The hydraulic pump of a flood-drainage vehicle draws its oil from a welded steel tank through a hose. The tank needs a connection for that hose.

- The tank's wall is 3 mm mild steel with a round hole of 59 mm. The connection stands square on its outside, centred on the hole.
- The hose has a bore of 63 mm and is held by a band clamp, which needs at least 25 mm of straight seat.
- Up to 164 l/min flow through it, at no more than about 1 m/s, so that the pump does not draw air out of the oil.
- It carries slight suction at most, and at rest the head of the oil above it, up to 0.5 m or 0.04 bar. The hose must not creep off as the machine shakes.
- The joint to the tank must be oil-tight.
- 50 are needed a year.

The hose sets the outside at 63 mm and the wall's hole the bore at 59 mm, so the oil meets no step. At 164 l/min the speed is 0.00273 m³/s / 0.00273 m² = 1.0 m/s.

That leaves a wall of 2 mm, plenty for slight suction or 0.04 bar of oil and enough to weld to the 3 mm tank. I make it of mild steel like the tank, weld it on all round and paint both together after the leak test.

It is 40 mm long. The first 32 mm are a plain seat for the clamp. Then comes a bead 1 mm high, with a square shoulder toward the tank so that the clamped hose cannot creep over it. On the other side it tapers to just under the hose's bore, which helps the hose on.

Turning from tube makes the bead and taper in one clamping, without a forming tool.

CAD program (CadQuery, mm):

```python
"""Suction stub."""

import cadquery as cq

BEAD = 1
SUCTION_D, SUCTION_WALL, SUCTION_L = 63, 2, 40  # for a DN63 suction hose: 1 m/s while pumping

r, bore = SUCTION_D / 2, SUCTION_D / 2 - SUCTION_WALL

# The half section (radius, z) of a round piece.
result = (
    cq.Workplane("XZ")
    .polyline([
        (bore, 0),
        (r, 0),
        (r, SUCTION_L - 8),
        (r + BEAD, SUCTION_L - 8),
        (r + BEAD, SUCTION_L - 5),
        (r - 0.5, SUCTION_L),
        (bore, SUCTION_L),
    ])
    .close()
    .revolve(360, (0, 0, 0), (0, 1, 0))
)
```
